- Insulating stand for two live busbars of opposite phase in an outdoor cabinet, 240 V.
- Datum: the midpoint between the bars, on the earthed steel flange that carries the stand.
- Bars: 30 wide and 10 thick, centred at y = ±30 mm, undersides 23 mm above the flange. Each is held by a 4.8 mm tapping screw, 22 mm long, from its top face.
- Flange: reaches 10 mm to one side of the centreline and 12.5 mm to the other, where the last 3.5 mm round off into a bend, with 4.8 mm screw points at y = ±63.
- Live metal, screw tips included, stays 9.5 mm or more from the flange through air.
- In a 22 kA fault the bars push apart with about 2 kN at each stand.
- The bars run warm for decades; the screws must stay tight.
- 10,000 a year.

Heat, creep and the fault force rule out a soft thermoplastic. Glass polyester, compression moulded, stays stiff when warm and needs no machining.

The foot is 20 x 142 mm and 5 mm thick, with a 5.5 mm hole at each end. On it stands a block 18 mm wide, with two troughs 30.6 mm wide at the top. Their walls stand 6 mm up the bars' sides, so the fault force goes into the moulding and not the screws. An outer wall is about 7.5 x 17 mm at its root: 2,000 / 130 = 15 MPa in shear. Bending governs: with the force at half the wall's height, 2,000 x 3 / (17 x 7.5² / 6) = 38 MPa, about half of the 80 MPa or so that glass polyester bears in bending.

Each trough has a 4.2 mm pilot hole, 13.5 mm deep. The screw's tip ends 11 mm above the flange, with solid material below it.

Pockets from beneath core out the middle and the ends, which evens the walls for curing but leaves a 14 mm pillar round each screw. The outer sides and the pockets have 1 degree of draft.

The part in build123d (millimetres):

```python
"""Bus support. The bars lie in two troughs, whose walls take the fault forces."""

from build123d import *

DRAFT = 1
PILOT_PLASTIC = 4.2
CLEAR = 5.5
DECK = 4
FOOT = 5
BAR_W = 30
BAR_T = 10
BUS_Y = (650, 710)
BUS_H = 53
SUPPORT_Y = sum(BUS_Y) / 2
SUPPORT_H = 20
SUPPORT_SCREW_Y = 63
CUT = Mode.SUBTRACT


def drafted(size, places, start, end, r=1.5, mode=Mode.ADD, draft=DRAFT):
    """Moulded pads or pockets, round or oblong, that narrow from start to end."""
    with BuildPart() as pad:
        with BuildSketch():
            RectangleRounded(*size, r) if isinstance(size, tuple) else Circle(size / 2)
        extrude(amount=abs(end - start), taper=draft)
    add([Pos(x, y, start) * Rot(180 * (end < start), 0, 0) * pad.part for x, y in places], mode=mode)


seat = BUS_H - BAR_T - SUPPORT_H
bars = [(0, y - SUPPORT_Y) for y in BUS_Y]
with BuildPart() as support:
    drafted((20, 2 * SUPPORT_SCREW_Y + 16), [(0, 0)], 0, FOOT, 4)
    drafted((18, 106), [(0, 0)], FOOT, seat + 6, 3)
    drafted((30, BAR_W + 0.6), bars, seat + 6, seat, mode=CUT)
    drafted((10, 46), [(0, 0)], 0, seat - DECK, mode=CUT)
    drafted((10, 12), [(0, -43), (0, 43)], 0, seat - DECK, mode=CUT)
    drafted(PILOT_PLASTIC, bars, seat, seat - 13.5, mode=CUT, draft=0.6)
    drafted(CLEAR, [(0, -SUPPORT_SCREW_Y), (0, SUPPORT_SCREW_Y)], FOOT, 0, mode=CUT)

result = support.part
```
